This half of a 1U rack power strip's case brings the rear face, top and ends; the other half brings the front face, 57 mm away, and the bottom. Positions are from the middle of the finished case's rear face. Ten outlets start at x = −182, y = −0.6, at 37 mm pitch; each needs a 24.6 mm square hole with a 3.4 × 1 notch on top. A cord bushing at (194, −0.6) needs a 15.9 mm hole with flats 14.3 apart across x. A bonding nut at (178, −0.6) and posts at (±209, −3.5) need 5.4 mm holes. Tray screws, M3, sit 10.25 above and below each post. Brackets 435 mm apart take M3 screws at y = ±11, 17.5 and 39.5 deep; the deeper ones thread into the other half. Three 2 mm wires enter the −x end 23.5 deep, at y = −0.6 and 6.35 either side. The coated case may be 43.65 high. The cord pulls with 156 N, a plug with 67 N. Yearly need: 20,000.

The many holes and the volume suit a progressive die, so I use 1 mm DC01 steel. The die also folds the ends; the top and the bottom lip are bent on a brake. The case is 43.5 mm high, and 0.07 mm of powder on top and bottom brings it to 43.64.

The top and ends run the full 57 mm. At the bottom a 25 mm lip slips inside the other half. It sits 1.3 mm in from the case's outside, one sheet plus 0.3 mm of play, and is bent to 92 degrees so that it leads itself in.

Two turns of M3 thread in bare sheet are too few, so the tray screws and the shallower bracket screws get collars 1.9 mm deep. The deeper bracket screws only pass through, in 3.6 mm holes. The wire holes are 3 mm, which gives 0.5 mm all round for threading. The bushing's flats keep it from turning, and its pull goes straight into the sheet.

The part in CadQuery (millimetres):

```python
"""Rear shell."""

import math

import cadquery as cq

WIDTH, HEIGHT = 435, 43.5  # EIA-310, 1U: 43.65 at most, with the powder
DEPTH = 57
SHEET, BEND_R = 1, 1
NEST = 0.3  # play between nested flanges, with room for the powder
LIP, LIP_ANGLE = 25, 92  # the bottom lip, which leans inward as a lead-in
PLAY = 0.1  # a side, round a piece that is located
RELIEF, CORNER_R = 0.5, 0.5  # a wall widens this far past its bend
INSET = SHEET + NEST
M3, M3_CLEAR, COLLAR_H = 3, 3.6, 0.9
TRAY_X, TRAY_Y, TRAY_PITCH = 209, -3.5, 20.5  # M3 holes for a cord tray, with a standoff between each pair
STANDOFF_D = 5.4
POST_X = 178
POST_SHANK = 5.4
ROW_Y = -0.6  # outlets, ground post and cord lie on one line
EAR_SCREW_PITCH = 22  # a square: turned by 90 degrees, the ears hold the case 6.75 off a wall or under a counter
EAR_SCREW_IN = (DEPTH - EAR_SCREW_PITCH) / 2
OUTLETS, OUTLET_PITCH, OUTLET_FIRST = 10, 37, -182
BLADE_PITCH = 12.7
REAR_XS = [OUTLET_FIRST + i * OUTLET_PITCH for i in range(OUTLETS)]
CUTOUT = 24.6
BODY_DEPTH = 18
KEY_W = 3
KEY_H = 1
BUS_EYE = 5.5
BUS_HOLE = 3  # the rear buses are threaded in through the left end wall, under the ear
BUS_Z = -BODY_DEPTH - BUS_EYE
POLES = {"neutral": BLADE_PITCH / 2, "ground": 0, "line": -BLADE_PITCH / 2}
CORD_X = 194
BUSH_HOLE = 15.9
BUSH_FLATS = 14.3


def wall_outline(bend, wall, length):
    """The flat of a wall, from its bend outward. A wall that closes a corner is wider than its bend."""
    half = [(bend / 2, 0), (bend / 2, RELIEF), (wall / 2, RELIEF)] if wall > bend + PLAY else [(wall / 2, 0)]
    half.append((wall / 2, length))
    return half + [(-x, y) for x, y in reversed(half)]


def flange(bend, wall, height, angle=90, t=SHEET, r=BEND_R, corner=CORNER_R):
    """A bend and its wall on the +y edge of a panel; at 90 degrees the outer faces lie in z = 0 and y = 0."""
    s, c = math.sin(math.radians(angle)), math.cos(math.radians(angle))
    inner = cq.Plane(origin=(0, r * s - r - t, r * c - r - t), xDir=(1, 0, 0), normal=(0, s, c))
    outline = wall_outline(bend, wall, height - r - t)
    flat = cq.Sketch().polygon(outline + outline[:1]).vertices(">Y").fillet(corner)
    return (
        cq.Workplane("XZ", origin=(0, -r - t, 0))
        .moveTo(0, -t / 2)
        .rect(bend, t)
        .revolve(angle, (0, -r - t), (-1, -r - t))
        .union(cq.Workplane(inner).placeSketch(flat).extrude(t))
    )


def pan(width, top, bottom, walls):
    """A panel with four flanges. walls: (length, height, angle) of the top, the bottom and the ends."""
    bend = BEND_R + SHEET
    flat_w, flat_h, middle = width - 2 * bend, top - bottom - 2 * bend, (top + bottom) / 2
    end = flange(flat_h, *walls[2])
    return (
        cq.Workplane("XY")
        .box(flat_w, flat_h, SHEET, centered=(True, True, False))
        .translate((0, middle, -SHEET))
        .union(flange(flat_w, *walls[0]).translate((0, top, 0)))
        .union(flange(flat_w, *walls[1]).rotate((0, 0, 0), (0, 0, 1), 180).translate((0, bottom, 0)))
        .union(end.rotate((0, 0, 0), (0, 0, 1), -90).translate((width / 2, middle, 0)))
        .union(end.rotate((0, 0, 0), (0, 0, 1), 90).translate((-width / 2, middle, 0)))
    )


REAR_PAN = (WIDTH, HEIGHT / 2, INSET - HEIGHT / 2, [(WIDTH, DEPTH, 90), (WIDTH - 2 * (BEND_R + SHEET), LIP, LIP_ANGLE), (HEIGHT - 3 * INSET - NEST, DEPTH, 90)])
TRAY_HOLES = [(side * TRAY_X, TRAY_Y + k * TRAY_PITCH / 2) for side in (-1, 1) for k in (-1, 1)]
STANDOFFS = [(side * TRAY_X, TRAY_Y) for side in (-1, 1)]


def end_pins(width, depth, diameter, length):
    """Cylinders at the screw places on both end walls at this depth, from the outer face into the case."""
    return (
        cq.Workplane("YZ", origin=(width / 2, 0, 0))
        .pushPoints([(k * EAR_SCREW_PITCH / 2, -depth) for k in (-1, 1)])
        .circle(diameter / 2)
        .extrude(-length)
        .mirror("YZ", (0, 0, 0), union=True)
    )


def cutout_outline():
    """The square hole for an outlet, with the notch for its key."""
    half = [(CUTOUT / 2, -CUTOUT / 2), (CUTOUT / 2, CUTOUT / 2), (KEY_W / 2 + 2 * PLAY, CUTOUT / 2), (KEY_W / 2 + 2 * PLAY, CUTOUT / 2 + KEY_H)]
    return half + [(-x, y) for x, y in reversed(half)]


def double_d(diameter, flats):
    """A circle with two flats, across x."""
    return cq.Sketch().circle(diameter / 2).rect(flats, diameter, mode="i")


cutout = cutout_outline()
outlets = cq.Sketch().push([(x, ROW_Y) for x in REAR_XS]).polygon(cutout + cutout[:1])

shell = (
    pan(*REAR_PAN)
    .cut(cq.Workplane("XY").placeSketch(outlets).extrude(-SHEET))
    .cut(cq.Workplane("XY").pushPoints([(POST_X, ROW_Y)]).circle(POST_SHANK / 2).extrude(-SHEET))
    .cut(cq.Workplane("XY").pushPoints(STANDOFFS).circle(STANDOFF_D / 2).extrude(-SHEET))
    .cut(cq.Workplane("XY", origin=(CORD_X, ROW_Y, 0)).placeSketch(double_d(BUSH_HOLE, BUSH_FLATS)).extrude(-SHEET))
)

# tapped collars
shell = (
    shell.union(cq.Workplane("XY").pushPoints(TRAY_HOLES).circle((M3 + SHEET) / 2).extrude(-SHEET - COLLAR_H))
    .union(end_pins(WIDTH, EAR_SCREW_IN, M3 + SHEET, SHEET + COLLAR_H))
    .cut(cq.Workplane("XY").pushPoints(TRAY_HOLES).circle(M3 / 2).extrude(-SHEET - COLLAR_H))
    .cut(end_pins(WIDTH, EAR_SCREW_IN, M3, SHEET + COLLAR_H))
)

shell = shell.cut(end_pins(WIDTH, DEPTH - EAR_SCREW_IN, M3_CLEAR, SHEET)).cut(
    cq.Workplane("YZ", origin=(-WIDTH / 2, 0, 0))
    .pushPoints([(ROW_Y + y, BUS_Z) for y in POLES.values()])
    .circle(BUS_HOLE / 2)
    .extrude(SHEET)
)

result = shell
```
